- Visible band round an indoor robot, between a sensor slot and the body; its top is the door sill.
- Datum: the robot's upright axis, and the underside of the steel body floor that lies on the ring. The doors face +y.
- Height available: 44 mm down from the datum. Outline above: 406 x 476, corners 62, sides crowned to 3600 and ends to 1800.
- Held by 3.9 mm tapping screws from above at (±180, -150), (±180, 10), (±100, 194).
- Locates side panel pegs, 5 mm by 1.6 to 1.8 mm, at x ±194, y -100, 0, 100, and fascia pegs, 20 x 3, at (±60, 202.5).
- Three ultrasonic units in the front face at x -140, 0, 140, the outer two turned 7 degrees outward: two 11.9 mm barrels each, 26 apart, 26 below the datum.
- The side panels stay 0.5 mm clear above it and only locate in it.
- 2,000 a year.

Six sensor ports, fourteen locating and screw points and a clean outside face all meet in one closed ring. One ABS moulding holds them in register, and it is painted with the other covers.

It draws upright. The wall flares 0.5 mm over its 44 mm height, which gives about 0.65 degrees of draft without a visible step to the panels above. A 3 mm flange turns inward at the top: it is the sill, seats the floor, and carries the pegs' slots. The middle is open. Small pads reach into it where the screws need them, with bosses 9 mm long below, so that the screw holes are 12 mm deep.

The peg slots are 5.5 x 2.4 and 21 x 3.5 mm, loose enough to drop the panels in after painting. The sensor ports lie across the pull and point three ways, so they are drilled to 12 mm in a jig and the mould needs no slides for them.

The model, in build123d:

```python
"""Waist ring, upright as fitted. z = 0 is the ground under the robot; the brief's datum, the underside of the body floor, lies at z = 264."""

from math import sqrt
from build123d import *

WIDTH = 406
LENGTH = 476
CORNER_R, SIDE_R, END_R = 62, 3600, 1800  # round corners between slightly crowned faces
WALL = 3
WAIST_Z = 220
SILL_Z = 264
WAIST_FLARE = 0.5
SONAR_Z, SONAR_X, SONAR_TURN, SONAR_PITCH, SONAR_D = 238, 140, 7, 26, 12
RIB_YS = (-100, 0, 100)
PEG_X = 191.5
PEG_W = 5
WAIST_SCREWS = [(180, -150), (180, 10), (100, 194)]
FASCIA_GAP = 4
FASCIA_PEG_X = 60
FASCIA_PEG_W = 20
DOOR_STEP = 16
INNER_Y = 224
FASCIA_Y = INNER_Y - DOOR_STEP - FASCIA_GAP
X, Y, Z = Vector(1, 0, 0), Vector(0, 1, 0), Vector(0, 0, 1)
SIDES = (-1, 1)
CUT = Mode.SUBTRACT
ON_BASE = (Align.CENTER, Align.CENTER, Align.MIN)


def both(points):
    """Each point on the left and on the right."""
    return [(side * x, *rest) for x, *rest in points for side in SIDES]


def whole(half):
    """A symmetric outline from its right half."""
    return [*half, *((-x, y) for x, y in reversed(half))]


def at_z(z):
    return Plane.XY.offset(z)


def rod(at, way, d, length, end_d=None, mode=Mode.ADD):
    """A cylinder, or a cone if it ends at another diameter."""
    with Locations(Plane(at, z_dir=way)):
        if end_d:
            Cone(d / 2, end_d / 2, length, align=ON_BASE, mode=mode)
        else:
            Cylinder(d / 2, length, align=ON_BASE, mode=mode)


def hole(at, way, d, depth):
    rod(at, way, d, depth, mode=CUT)


def corner_centre(width=WIDTH, length=LENGTH, corner=CORNER_R, side_r=SIDE_R):
    """Centre of the corner arc that is tangent to a crowned side and a crowned end."""
    side, end = Vector(width / 2 - side_r, 0), Vector(0, length / 2 - END_R)
    gap, way = (end - side).length, (end - side).normalized()
    along = ((side_r - corner) ** 2 - (END_R - corner) ** 2 + gap**2) / (2 * gap)
    return side + way * along + Z.cross(way) * sqrt((side_r - corner) ** 2 - along**2), side, end


def plan(inset, z, width=WIDTH, length=LENGTH, corner=CORNER_R, y=0, side_r=SIDE_R):
    """The robot's outline seen from above: eight tangent arcs."""
    centre, side, end = corner_centre(width, length, corner, side_r)
    quarter = [centre + way.normalized() * (corner - inset) for way in (centre - side, X + Y, centre - end)]
    half = [X * (width / 2 - inset), *quarter, Y * (length / 2 - inset), *(Vector(-p.X, p.Y) for p in reversed(quarter))]
    points = [p + Y * y for p in (*half[1:], *(-p for p in half), *half[:2])]
    with BuildSketch(at_z(z)) as outline:
        with BuildLine():
            for k in range(0, 16, 2):
                ThreePointArc(*points[k : k + 3])
        make_face()
    return outline.sketch


def skin_y(x, inset=WALL):
    """How far from the middle the end face lies at x."""
    centre, _, end = corner_centre()
    if abs(x) > centre.X * (END_R - inset) / (END_R - CORNER_R):
        return centre.Y + sqrt((CORNER_R - inset) ** 2 - (abs(x) - centre.X) ** 2)
    return end.Y + sqrt((END_R - inset) ** 2 - x * x)


SONARS = [Pos(k * SONAR_X, 0.5 - skin_y(k * SONAR_X, 0), SONAR_Z) * Rot(0, 0, k * SONAR_TURN) * Rot(90, 0, 0) for k in (-1, 0, 1)]
SONAR_PORTS = [Plane(place * Pos(s * SONAR_PITCH / 2, 0, 0)) for place in SONARS for s in SIDES]


def fascia_slots():
    with Locations(*both([(FASCIA_PEG_X, FASCIA_Y - WALL / 2)])):
        Rectangle(FASCIA_PEG_W + 1, WALL + 0.5)


ports = True

with BuildPart() as waist:
    loft([plan(-WAIST_FLARE, WAIST_Z), plan(0, SILL_Z)], ruled=True)
    fillet(waist.edges().group_by(Axis.Z)[-1], 1.5)
    loft([plan(WALL - WAIST_FLARE, WAIST_Z), plan(WALL, SILL_Z - WALL)], ruled=True, mode=CUT)
    with BuildSketch(at_z(SILL_Z)):  # the flange on top is the door sill, and locates the panels
        Polygon(*whole([(150, -200), (186, -160), (186, 166)]), align=None)
        with Locations(*both(WAIST_SCREWS)):
            RectangleRounded(18, 16, 3, mode=CUT)
        with Locations(*both([(PEG_X + PEG_W / 2, y) for y in RIB_YS])):
            Rectangle(PEG_W + 0.5, 2.4)
        fascia_slots()
    extrude(amount=-WALL, mode=CUT)
    for x, y in both(WAIST_SCREWS):
        rod((x, y, SILL_Z - 12), Z, 7.8, 10, 8.2)
        hole((x, y, SILL_Z), -Z, 3.1, 12)
    for port in SONAR_PORTS if ports else ():
        hole(port.offset(3).origin, -port.z_dir, SONAR_D, 9)

result = waist.part
```
